Forty of these a year keep the wearer's shoe from sliding back or sideways off the footplate of a walking exoskeleton. With the datum on top of the footplate, where the foot's centre line crosses below the ankle axis, two 4 mm rivets stand 38.5 mm to each side, the plate's heel is an arc of 49.5 mm radius centred 20 mm to the rear, and 7 mm of foam lies on the plate. The swinging foot and shoe of 2 kg push with about 30 N; on the outer side the ankle arm passes 56.5 mm from the centre line, and the cup is kicked and scraped by shoes indoors.

The cup has to be thin, since only 7 mm lie between the plate's edge and the ankle arm, and tough enough for kicks. I take 304 stainless steel, 1.21 mm thick. It bends to an inside radius of 1.6 mm, at which hard aluminium would crack, and it needs no coating that shoes would scrape off.

One flat blank is laser-cut. Its two tabs are bent on the brake and then the wall is rolled.

The wall follows the plate's heel at 49.5 mm outside radius, so nothing overhangs, and leaves 96.6 mm inside for the shoe. Its sides run 34 mm forward of the arc's centre. It is 36 mm high and ends 38.8 mm above the plate, about 32 mm above the foam. In steel this thin, square upper front corners could cut a hand or a shoe that goes in past them, so both are rounded to 8 mm in the blank, and all its edges are deburred before it is bent.

The tabs turn inward under the foam. Each is 28 mm wide, so that one rivet a side holds the wall without a narrow neck that would twist.

The part in CadQuery (millimetres):

```python
"""Heel cup. A rolled wall that stands on two tabs."""

import math
import cadquery as cq

RIVET_HOLE = 4.2

HEEL_R = 49.5
HEEL_Y = 20
HEEL_CUP_T, HEEL_CUP_H, HEEL_CUP_SIDE, HEEL_TAB, HEEL_BEND_R, HEEL_CORNER_R = 1.21, 36, 34, (28, 14), 1.6, 8
HEEL_RIVET = (HEEL_R - 11, HEEL_Y - HEEL_CUP_SIDE + HEEL_TAB[0] / 2)
HEEL_RIVETS = [(way * HEEL_RIVET[0], HEEL_RIVET[1]) for way in (-1, 1)]
HEEL_WALL_Z = HEEL_BEND_R + HEEL_CUP_T

width, length = HEEL_TAB
front = HEEL_Y - HEEL_CUP_SIDE
inner = HEEL_R - HEEL_CUP_T

wall = (
    cq.Workplane("XY", origin=(0, 0, HEEL_WALL_Z))
    .moveTo(-HEEL_R, front)
    .lineTo(-HEEL_R, HEEL_Y)
    .threePointArc((0, HEEL_Y + HEEL_R), (HEEL_R, HEEL_Y))
    .lineTo(HEEL_R, front)
    .lineTo(inner, front)
    .lineTo(inner, HEEL_Y)
    .threePointArc((0, HEEL_Y + inner), (-inner, HEEL_Y))
    .lineTo(-inner, front)
    .close()
    .extrude(HEEL_CUP_H)
    # The upper front corners, where hands and shoes pass; the lower ones run into the tabs. All edges are deburred
    .faces("<Y")
    .edges(">Z")
    .fillet(HEEL_CORNER_R)
)

# A tab and the quarter bend that turns it up into the wall
root = HEEL_R - HEEL_WALL_Z
diagonal = math.sqrt(0.5)
tab = (
    cq.Workplane("XZ", origin=(0, HEEL_RIVET[1], 0))
    .moveTo(root - length, 0)
    .lineTo(root, 0)
    .threePointArc(
        (root + HEEL_WALL_Z * diagonal, HEEL_WALL_Z - HEEL_WALL_Z * diagonal),
        (HEEL_R, HEEL_WALL_Z),
    )
    .lineTo(inner, HEEL_WALL_Z)
    .threePointArc(
        (root + HEEL_BEND_R * diagonal, HEEL_WALL_Z - HEEL_BEND_R * diagonal),
        (root, HEEL_CUP_T),
    )
    .lineTo(root - length, HEEL_CUP_T)
    .close()
    .extrude(width / 2, both=True)
)

rivet_holes = cq.Workplane("XY").pushPoints(HEEL_RIVETS).circle(RIVET_HOLE / 2).extrude(HEEL_CUP_T)

result = wall.union(tab).union(tab.mirror("YZ")).cut(rivet_holes)
```
